A towing vehicle raises a 25 mm pin through its roof. This piece closes the top of the pin unit, holds the pin's guide and supports the roof around it. Datum: x rearward and y sideways from the pin's axis, z from the floor.

1. Housing to weld to: upper edge at z = 273.6, side walls with outer faces at y = ±46.8 from x = -32, back wall with its outer face at x = 56.3. A bulkhead stands behind that.
2. The roof's underside is at z = 283.1, with M4 screws at (±28, ±112).
3. A trim flange on the roof has six M5 screws on a 62 mm circle, the first at 30°. They reach 9.1 mm below the roof's underside.
4. The guide's 62 mm flange hangs from z = 273.6 by four M5 screws on a 51 mm circle, the first at 45°.
5. A key must reach a crank's set screw from above, at (43.4, 0).
6. The pin pulls with 350 N along x, and with 1400 N in a snatch, 61.5 mm above the guide.
7. 30 a year.

Housing and roof leave a gap of 9.5 mm, and a 9.53 mm plate fills it. That gives every screw a full thread from either side, with no nuts in a closed unit.

The guide hangs only from this plate. Its moment is 350 N × 61.5 mm = 21.5 N m. The flange tips about its edge, with the screws 49 and 13 mm away, so each far screw takes 21,500 × 49 / (2 × (49² + 13²)) = 205 N, and in a snatch four times that, 820 N. M5 threads in S235 carry that easily.

The outline is a laser-cut rectangle of 98 × 248 mm. It runs past the housing to both sides so that the roof is screwed down 112 mm from the pin. The rear edge is flush with the housing's back wall and clears the bulkhead.

The pin's hole is 27 mm, 1 mm clear all round, since the guide below must do the guiding. A 10 mm hole lets the key through. All threads are cut after welding.

The model, in FreeCAD:

```python
"""Pin head. Here z = 0 is its underside, 273.6 mm above the floor."""

import math
import FreeCAD as App
import Part
from FreeCAD import Vector

BOTH = (-1, 1)
FRAME = 4.76
PLATE = 9.53
SLAB = 12.7
PIN_D = 25
FLANGE_CIRCLE = 62
HEAD_SCREWS = [(a * 28, b * 112) for a in BOTH for b in BOTH]
HEAD_FRONT = -42
HEAD_HALF = 124
GUIDE_CIRCLE = 51
HOUSING_WALL_X = 51.5
HOUSING_BACK = HOUSING_WALL_X + FRAME
PIN_CRANK_X = 37


def circle_of(d, count, first=0):
    return [(d / 2 * math.cos(a), d / 2 * math.sin(a)) for a in (math.radians(first + 360 * k / count) for k in range(count))]


FLANGE_SCREWS, GUIDE_SCREWS = circle_of(FLANGE_CIRCLE, 6, 30), circle_of(GUIDE_CIRCLE, 4, 45)


def holes(d, spots):
    return [Part.makeCylinder(d / 2, PLATE + 2, Vector(x, y, -1)) for x, y in spots]


part = Part.makeBox(HOUSING_BACK - HEAD_FRONT, 2 * HEAD_HALF, PLATE, Vector(HEAD_FRONT, -HEAD_HALF, 0))
part = part.makeFillet(8, [e for e in part.Edges if e.BoundBox.ZLength > PLATE / 2])

cutters = holes(PIN_D + 2, [(0, 0)])
cutters += holes(5, FLANGE_SCREWS + GUIDE_SCREWS)
cutters += holes(4, HEAD_SCREWS)
cutters += holes(10, [(PIN_CRANK_X + SLAB / 2, 0)])  # reaches the crank's set screw on the bench

result = part.cut(cutters)
Part.show(result)
```
